A camera under a forklift's carriage hangs on a column that slides up and down in a steel tube. A guide is needed at each end of the tube.

- Column: anodised aluminium, 50 x 30 mm, with the camera about 3 kg. It slides 335 mm by its own weight on every lift, and must not jam or need oil.
- Tube: raw welded hollow section, 70 x 50 mm outside with 4 mm walls. Its inner corners have a radius of about 4 mm, and a weld seam runs inside along the middle of one 70 mm side.
- A 16 mm steel stop on the column's narrow side lands on the guide's outer end at each end of the travel.
- The tube's inside is not machined.
- 300 a year, no money for a mould.

The guide needs a dry sliding face for the column and must sit in a rough tube. PA12 runs dry on anodised aluminium, and sintering it from powder needs no mould for 300 pieces.

The bore is 50.5 x 30.5 mm, 0.25 mm clear all round, with a 1 mm lead-in at the outer end. The body goes 25 mm into the tube. It is 61 x 41 mm in a 62 x 42 mm opening, so it is loose on purpose: it is glued in with the column through both guides, which lines them up whatever the tube does.

Its corners have a 6 mm radius, to stay clear of the tube's. A groove 20 mm wide and 2 mm deep on both broad sides passes the seam, so the guide fits either way round; 3.25 mm of wall is left there.

A lip of 69 x 49 mm, 5 mm thick, lies on the tube's end. The column's stop lands on it, and the steel behind takes the blow.

The model, in FreeCAD:

```python
"""Sleeve liner. Guides the column. It is loose in the raw tube, clear of its corners and seam, and is glued in with the column through it."""

import FreeCAD as App
import Part
from FreeCAD import Vector

LEAD_IN = 1
COLUMN_A = 50
COLUMN_B = 30
SLEEVE_A = 70
SLEEVE_B = 50
SLEEVE_WALL = 4
LINER_L, LINER_LIP, LINER_PLAY = 25, 5, 0.25


def rounded_box(length, width, height, radius, z):
    box = Part.makeBox(length, width, height, Vector(-length / 2, -width / 2, z))
    upright = [e for e in box.Edges if abs(e.Vertexes[0].Z - e.Vertexes[1].Z) > 1e-3]
    return box.makeFillet(radius, upright)


a, b = COLUMN_A + 2 * LINER_PLAY, COLUMN_B + 2 * LINER_PLAY

liner = rounded_box(SLEEVE_A - 2 * SLEEVE_WALL - 1, SLEEVE_B - 2 * SLEEVE_WALL - 1, LINER_L, 1.5 * SLEEVE_WALL, -LINER_L)
for y in (-(SLEEVE_B / 2 - SLEEVE_WALL), SLEEVE_B / 2 - SLEEVE_WALL):
    liner = liner.cut(Part.makeBox(20, 5, LINER_L, Vector(-10, y - 2.5, -LINER_L)))

lip = rounded_box(SLEEVE_A - 1, SLEEVE_B - 1, LINER_LIP, 2 * SLEEVE_WALL, 0)
liner = liner.fuse(lip).removeSplitter()
liner = liner.cut(Part.makeBox(a, b, 4 * LINER_L, Vector(-a / 2, -b / 2, -2 * LINER_L)))

mouth = [
    e for e in liner.Edges
    if abs(e.CenterOfMass.z - LINER_LIP) < 1e-3
    and abs(e.CenterOfMass.x) < a / 2 + 0.01
    and abs(e.CenterOfMass.y) < b / 2 + 0.01
]
liner = liner.makeChamfer(LEAD_IN, mouth)

result = liner
Part.show(result)
```
